- Backs the 3 mm steel front wall of a robot's top module where customers may bolt on a light tower.
- Tower screws: four M8 on 41 × 31 mm, through 9 mm holes. They reach 9 mm behind the wall.
- Two 3.4 mm holes in the wall, 37 mm either side of the pattern's centre and 27 mm above it, are free for keeping the part in place.
- Behind the wall there is room from 32 mm below the centre to 37 mm above it.
- Tower: 2 kg, centre of mass 400 mm above the pattern, jolts of 10 m/s².
- 300 a year, dry inside.

A 3 mm wall holds little more than two turns of an M8 thread, so the threads go into a plate behind it. It is 10 mm S235, laser-cut, drilled and tapped, and the screws' 9 mm all engage.

A jolt gives 2 kg × 10 m/s² × 0.4 m = 8 N m. Over the 31 mm pitch and two screws that is 129 N each, which is little for an M8.

The plate is 88 × 59 mm: from 27 mm below the pattern's centre to 32 mm above it, inside the free height by 5 mm at each edge. It spreads the pull over the wall well beyond the screws.

Two M3 threads take small keeper screws, so the plate doesn't drop into the closed module when the tower comes off. Their 2.5 mm core holes are drilled, as they are too small for a laser in 10 mm plate.

CAD program (build123d, mm):

```python
"""Mount plate."""

from build123d import *

def four(x, y):
    return [(x, y), (-x, -y), (x, -y), (-x, y)]


MOUNT_SCREWS = four(20.5, 15.5)
KEEPER_SCREWS = [(-37, 27), (37, 27)]
MOUNT_T = 10
CUT = Mode.SUBTRACT


def post(d, z0, z1, places=((0, 0),), mode=Mode.ADD):
    with Locations(*[(x, y, (z0 + z1) / 2) for x, y in places]):
        Cylinder(d / 2, abs(z1 - z0), mode=mode)


def holes(d, places):
    post(d, -500, 500, places, CUT)


def rounded(*corners):
    """A polygon; a corner's third number is its radius."""
    with BuildSketch() as sketch:
        Polygon(*[c[:2] for c in corners], align=None)
        for x, y, r in (c for c in corners if len(c) == 3):
            fillet(sketch.vertices().sort_by_distance((x, y, 0))[0], r)
    return sketch.sketch


# Takes the screws of the optional light tower; two small screws keep it behind the wall
with BuildPart() as part:
    with BuildSketch():
        add(rounded((-44, -27, 6), (44, -27, 6), (44, 32, 4), (-44, 32, 4)))
    extrude(amount=MOUNT_T)
    holes(8, MOUNT_SCREWS)
    holes(3, KEEPER_SCREWS)

result = part.part
```
